- Needed: 300 a year, as the tool half of a manual robot tool changer.
- Datum: seat plane z = 0, clamp axis; tool toward −y.
- Seat: flat floor between walls 48 apart, broken by 14 mm holes at (±25, ±43.3) and a pocket 26.1 × 18.5 at y 40.
- Clamp: M4 × 35 screw, 6 kN, on a 25 mm washer; washers 2.5 thick in all. Its tip must reach z −10.5.
- Retainer 8 × 0.8 on the screw, underside at z 0.7, rises 10.5.
- Six pins, heads 11.4 × 8 just under the top face, shanks 8.025: (0, −11.5), (0, 14), (±12.12, −7), (±9.96, 5.75).
- Index pin from below at (0, 40): shank 8.025 × 12, shoulder at z 0.3.
- Tool foot 40 × 20; three M6 at mid-height, 12.7 apart.
- Loads: 25 N m bending, 45 N m torsion, 1.6 kN sideways on one pin.

Screw length and washers fix the height: 35 − 2.5 − 10.5 = 22 mm, which also covers the tool's foot. The width of 45 mm leaves 1.5 mm to each wall.

Torsion decides the underside. A flat face would bear near the screw, so a cross 0.3 mm deep leaves four corner pads, from 14 mm out across and 30 mm out along. At a friction of 0.2 they hold up to 6 kN × 0.2 × 42 mm = 50 N m. Their inner edges also miss the pocket.

I mill it from 6061-T6 flat bar, with pads and all seven pin bores in one set-up, so that the pins stand true to the seat. The bores are 8 H6, for a press fit. Head seats are 11.7 mm wide and 8.1 mm deep: the washer bears on the block and still stops a loose pin. The walls between them are only 1.2 mm.

The retainer gets a room 8.5 mm wide that reaches up to z 12. The M6 threads are 12 mm deep.

The part in build123d (millimetres):

```python
"""Block. Tool half; its pads lie on z = 0, its tool face looks toward -y."""

from math import radians, tan
from build123d import *

EDGE_BREAK = 0.4
DEBURR = 0.2
PRESS_LEAD = 0.3  # at the mouths of the pin bores
DRILL_POINT = 140  # included angle at the bottom of blind holes
ON_BASE = (Align.CENTER, Align.CENTER, Align.MIN)
UNDERSIDE = Rot(Y=180)  # every hole pattern is symmetric about the slot's centre line
BLOCK_L = 100
BLOCK_W = 45
BLOCK_H = 22
SCREW_HOLE_D = 4.5
PAD_X = 14  # from the middle to the pads' inner edges
PAD_Y = 30
PAD_H = 0.3
TOOL_COUNT = 3
TOOL_SPACING = 12.7
TOOL_THREAD = 6
TOOL_CORE_D = 5
TOOL_MOUTH_D = 7.2
TOOL_THREAD_DEPTH = 12
TOOL_CORE_DEPTH = 16
PINS_PER_CIRCLE = 3
OUTER_PIN_CIRCLE = 28
INNER_PIN_CIRCLE = 23
PIN_HEAD_H = 8
PIN_SEAT_D = 11.7
PIN_SINK = 0.1  # the washer bears on the block, and stops a pin that works loose
PIN_BORE_D = 8  # H6
INDEX_Y = 40
INDEX_BORE_DEPTH = 14
SCREW_PITCH = 0.7
RETAINER_T = 0.8
RETAINER_GAP = 0.7  # above the slot's floor when the screw is tight
RETAINER_ROOM_D = 8.5
RELEASE_TURNS = 15  # the thread lets go in the thirteenth
PIN_SEAT_DEPTH = PIN_HEAD_H + PIN_SINK
RETAINER_ROOM_H = RETAINER_GAP + RETAINER_T + RELEASE_TURNS * SCREW_PITCH


def circle_points(diameter, count, start=0):
    """Evenly spaced (x, y) on a circle about the axis."""
    spots = [Vector(diameter / 2, 0).rotate(Axis.Z, start + 360 * k / count) for k in range(count)]
    return [(spot.X, spot.Y) for spot in spots]


OUTER_PINS = circle_points(OUTER_PIN_CIRCLE, PINS_PER_CIRCLE, 90)
INNER_PINS = circle_points(INNER_PIN_CIRCLE, PINS_PER_CIRCLE, 270)
LOCATING_PIN = INNER_PINS[0]
KEYING_PINS = OUTER_PINS + INNER_PINS[1:]
PINS = [LOCATING_PIN, *KEYING_PINS]
INDEX = (0, INDEX_Y)
TOOL_HOLES = [(k - (TOOL_COUNT - 1) / 2) * TOOL_SPACING for k in range(TOOL_COUNT)]


def point_length(d):
    """The length of a drill's point."""
    return d / 2 / tan(radians(DRILL_POINT / 2))


def drilled(d, depth):
    """The room of a blind hole below z = 0: full diameter to depth, then the drill's point."""
    with BuildPart() as hole:
        with BuildSketch(Plane.XZ) as section:
            Polygon((0, 0), (0, -depth - point_length(d)), (d / 2, -depth), (d / 2, 0), align=None)
        revolve(section.sketch, Axis.Z)
    return hole.part


def chamfered_hole(d, edge, depth=None):
    """A flat-bottomed or through hole with a 45 degree mouth."""
    CounterSinkHole(d / 2, d / 2 + edge, depth, counter_sink_angle=90)


def tapped_hole(thread, mouth_d, depth, core_d, core_depth):
    chamfered_hole(thread, (mouth_d - thread) / 2, depth)
    add(drilled(core_d, core_depth), mode=Mode.SUBTRACT)


with BuildPart() as block:
    Box(BLOCK_W, BLOCK_L, BLOCK_H, align=ON_BASE)
    levels = block.edges().group_by(Axis.Z)
    chamfer(levels[0] + levels[-1], EDGE_BREAK)

    # The lock screw's hole, and the pin bores under the seats of the heads
    with Locations(Plane.XY.offset(BLOCK_H)):
        chamfered_hole(SCREW_HOLE_D, EDGE_BREAK)
        with Locations(*PINS):
            chamfered_hole(PIN_SEAT_D, DEBURR, PIN_SEAT_DEPTH)
    with Locations(Plane.XY.offset(BLOCK_H - PIN_SEAT_DEPTH)), Locations(*PINS):
        chamfered_hole(PIN_BORE_D, PRESS_LEAD)

    # A shallow cross leaves the four pads
    with BuildSketch():
        Rectangle(2 * PAD_X, BLOCK_L)
        Rectangle(BLOCK_W, 2 * PAD_Y)
    extrude(amount=PAD_H, mode=Mode.SUBTRACT)

    # Between the pads: the retainer's room, the mouths of the pin bores, and the index pin's bore
    with Locations(Pos(Z=PAD_H) * UNDERSIDE):
        chamfered_hole(RETAINER_ROOM_D, EDGE_BREAK, RETAINER_ROOM_H - PAD_H)
        with Locations(*PINS):
            chamfered_hole(PIN_BORE_D, PRESS_LEAD)
        with Locations(INDEX):
            add(drilled(PIN_BORE_D, INDEX_BORE_DEPTH), mode=Mode.SUBTRACT)
            chamfered_hole(PIN_BORE_D, PRESS_LEAD, INDEX_BORE_DEPTH)

    # Tool face
    with Locations(Plane.XZ.offset(BLOCK_L / 2)), Locations(*[(x, BLOCK_H / 2) for x in TOOL_HOLES]):
        tapped_hole(TOOL_THREAD, TOOL_MOUTH_D, TOOL_THREAD_DEPTH, TOOL_CORE_D, TOOL_CORE_DEPTH)

result = block.part
```
